In a prosthetic knee this link rocks on a 12 mm pin in the lower bracket and carries the rear of the joint on an 8 mm pin, 35.5 mm behind the first and level with it. Both pins run in pressed bushes, 14 and 10 mm outside. The bracket's walls are 33.6 mm apart, and each side needs 1.1 mm for a bush flange. A lever 17.6 mm wide turns on the same front pin in the middle. At heel strike up to 4 kN presses the rear pin down and turns the link up to 12 degrees into a 24 mm wide rubber, which lies 13.5 to 33 mm behind the front pin with its top 11 mm below it. Under toe load the link turns back against rubber stops 19.5 mm below the front pin, then after 3 degrees a solid ledge 25 mm below it, with 2.4 kN. Sweat and rain; 1,500 a year.

Two strong cheeks are needed with a free middle, so I mill the link from titanium grade 2 bar: light, and safe against sweat. It is 31.4 mm wide, which leaves the flanges their 1.1 mm. A slot of 18.4 mm gives the lever 0.4 mm a side, and the cheeks are 6.5 mm thick. At the rear pin, 2 kN a cheek on 10 x 6.5 mm is 31 MPa.

Behind, a floor up to 4.7 mm thick joins the cheeks and presses on the rubber with a rounded heel of 10 mm radius. In front the slot is open downward, so that the lever can reach the stops too. There each cheek runs down into a hook, whose rear face meets first the rubber and then the ledge. Its root has a 5.5 mm radius, because the stop load bends it there. Each outer face has a conical dish at its upper edge, up to 4.8 mm deep. The four bush seats are reamed in line.

CAD program (CadQuery, mm):

```python
"""Base link. x is forward, y the wearer's left, z up. C is the front pin and E the rear pin, as (x, z); the origin is the knee's upper front pivot, 19 mm behind the front pin and 110.5 mm above it."""

import math
import cadquery as cq

C = (19, -110.5)
E = (-16.5, -110.5)
CUSHION = 3  # degrees by which lever and base link sink into the extension stops before their hooks meet the bracket's ledge
LONG_PIN = 12
PIN = 8
PIVOT_BUSH, HEEL_BUSH = (LONG_PIN, 14, 7.5, 18), (PIN, 10, 7.5, 15)  # greased bronze at C and E, which only rock: bore, outside, length, flange
THRUST = 1
END_PLAY = 0.1
GAP = THRUST + END_PLAY
FRONT_IN = 25
BRACKET_OUT = FRONT_IN - GAP
BRACKET_WALL, BASE_WALL = 7.1, 6.5
BRACKET_IN = BRACKET_OUT - BRACKET_WALL
BASE_OUT = BRACKET_IN - GAP
BASE_IN = BASE_OUT - BASE_WALL
LEAD = 0.3
MILL_R = 4.2
HEEL_R = 8
HUB_R = 10.5
LEDGE_X = 17
HOOK_ROOT = -124.8
HOOK_END = -137.3
HOOK_R = 5.5
BASE_HOOK_ROOT, BASE_BREAST = -126, (32, -117, 20)  # the titanium link is fuller than the lever under and ahead of its bush at C
BASE_HEEL, BASE_HEEL_R, BASE_FLOOR, BASE_FLOOR_END = (-14, -113.3), 10, -118.6, 3
DISH, DISH_R, DISH_DEPTH = (-1.5, -100.5), 8.8, 4


def polar(origin, length, angle):
    return origin[0] + length * math.cos(math.radians(angle)), origin[1] + length * math.sin(math.radians(angle))


def heading(start, end):
    return math.degrees(math.atan2(end[1] - start[1], end[0] - start[0]))


def swung(point, pivot, angle):
    return polar(pivot, math.dist(pivot, point), heading(pivot, point) + angle)


HOOK = [swung((LEDGE_X, z), C, CUSHION) for z in (HOOK_ROOT, HOOK_END)]  # the rear face of the hooks


def contour(nodes, plane):
    """A closed wire of tangent lines and arcs, run anticlockwise. A node is a corner (x, y, radius) or a boss ((x, y), radius)."""
    discs = [n if len(n) == 2 else (n[:2], 0) for n in nodes]
    spans = []
    for (p, r), (q, s) in zip(discs, discs[1:] + discs[:1]):
        way = heading(p, q) + math.degrees(math.asin((r - s) / math.dist(p, q)))
        spans.append([polar(p, r, way - 90), polar(q, s, way - 90), way])
    for node, before, after in zip(nodes, spans[-1:] + spans, spans):
        if len(node) == 3:
            turn = abs((after[2] - before[2] + 180) % 360 - 180)
            back = node[2] * math.tan(math.radians(turn / 2))
            before[1], after[0] = polar(before[1], -back, before[2]), polar(after[0], back, after[2])
    wire = cq.Workplane(plane).moveTo(*spans[0][0])
    for (start, end, way), after in zip(spans, spans[1:] + spans[:1]):
        assert math.cos(math.radians(heading(start, end) - way)) > 0, f"the radii overlap near {start}"
        wire = wire.lineTo(*end)
        if math.dist(end, after[0]) > 1e-6:
            wire = wire.tangentArcPoint(after[0], relative=False)
    return wire.close()


root = swung((LEDGE_X, BASE_HOOK_ROOT), C, CUSHION)
outline = ((E, HEEL_R), (BASE_HEEL, BASE_HEEL_R), (4, -120.8, 15), (*root, HOOK_R), (*HOOK[1], 0.5), (23.6, HOOK_END, 2), BASE_BREAST, (C, HUB_R), (3.5, -103.4, 20), (-6, -105.7, 6))
link = contour(outline, "XZ").extrude(BASE_OUT, both=True)

# slot for the lever, open downward in front
for start, floor in ((-35, BASE_FLOOR), (BASE_FLOOR_END, -140)):
    slot = (
        cq.Workplane("XY")
        .box(35 - start, 2 * BASE_IN, 45, centered=(False, True, False))
        .edges("|Z and <X")
        .fillet(MILL_R)
        .translate((start, 0, floor))
    )
    link = link.cut(slot)

dish = (
    cq.Workplane("XY", origin=(DISH[0], 0, DISH[1]))
    .polyline([
        (0, BASE_OUT + 1),
        (DISH_R + 1, BASE_OUT + 1),
        (DISH_R - DISH_DEPTH - 1, BASE_OUT - DISH_DEPTH - 1),
        (0, BASE_OUT - DISH_DEPTH - 1),
    ])
    .close()
    .revolve(360, (0, 0), (0, 1))
)
link = link.cut(dish).cut(dish.mirror("XZ"))

# bores for the bushes, each with a lead-in
right = cq.Workplane("XZ", origin=(0, -BASE_OUT, 0))
link = link.copyWorkplane(right).pushPoints([E]).hole(HEEL_BUSH[1])
link = link.copyWorkplane(right).pushPoints([C]).hole(PIVOT_BUSH[1])
link = (
    link.faces("<Y or >Y")
    .edges("%CIRCLE")
    .filter(lambda e: (e.startPoint() - e.endPoint()).Length < 1e-6)
    .chamfer(LEAD)
)

result = link
```
